A remotely driven carrier sees through a camera on a folding mast. This is the upright itself. Heights are from its pivot.

- Two fixed cheeks hold it, inner faces 26 mm apart.
- M8 pivot bolt at 0, M8 clamp stud at 38. Both run across, and the mast folds 80 degrees rearward about the pivot.
- Lid below: 71 mm under the pivot. The foot must swing clear of it.
- Camera plate, 64 × 70, is welded on top, its underside at 491.
- A 6 mm antenna cable enters at the foot and leaves through the plate's middle.
- Load: a branch pushing with 200 N at the lens, 538 up, from any side.
- Rain and mud.
- Needed: 2,000 a year.

The antenna cable wants a closed path from foot to head, so the mast is a tube, open at the bottom. A rectangular section, 25.4 × 38.1 × 3, fits between the cheeks with 0.3 mm a side, and its flat walls give the clamp something to grip. Round tube would need flats or spacers.

Sideways bending is the worst case, at the clamp hole. There 200 N × 500 mm on a net section modulus of about 1,880 mm³ gives 53 MPa, so S235 is plenty.

The tube is sawn to 513 mm: 491 up to the camera plate and 22 below the pivot. The short tail swings within 30 mm of the pivot, well clear of the lid. Two 8.5 mm cross holes take the pivot bolt and clamp stud. The walls have no other hole, which would let rain and mud in on the cable; the open foot and the hole in the camera plate vent and drain the tube. The foot's inner edge is rounded to 1 mm, because the antenna cable can rub on it each time the mast folds, and a sharp edge would wear it. Sawing, drilling, deburring and rounding that edge are all it needs before welding and coating.

CAD program (build123d, mm):

```python
"""Mast."""

from build123d import *

SHEET = 3.04
TUBE = 25.4
TUBE_WALL = 3
TUBE_R = 4.5
MAST_PIVOT_Z = 662
MAST_DEPTH = 38.1
MAST_TAIL = 22
CLAMP_R = 38
MAST_FOOT_R = 1  # on the foot's inner edge, where the antenna cable enters
CAMERA_Z = 1156
SIDE = Plane.YZ
TOP = Plane.XY
Z = (0, 0, 1)


def circles(plane, d, centres):
    with BuildSketch() as sketch:
        with Locations(*centres):
            Circle(d / 2)
    return plane * sketch.sketch


def box_section(plane, w, h, wall):
    with BuildSketch() as sketch:
        RectangleRounded(w, h, TUBE_R)
        RectangleRounded(w - 2 * wall, h - 2 * wall, TUBE_R - wall, mode=Mode.SUBTRACT)
    return plane * sketch.sketch


MAST_TOP = CAMERA_Z - SHEET - MAST_PIVOT_Z

with BuildPart() as mast:
    extrude(box_section(TOP.offset(-MAST_TAIL), TUBE, MAST_DEPTH, TUBE_WALL), MAST_TOP + MAST_TAIL, dir=Z)
    extrude(circles(SIDE, 8.5, [(0, 0), (0, CLAMP_R)]), TUBE, both=True, mode=Mode.SUBTRACT)
    fillet(mast.faces().sort_by(Axis.Z)[0].inner_wires()[0].edges(), MAST_FOOT_R)

result = mast.part
```
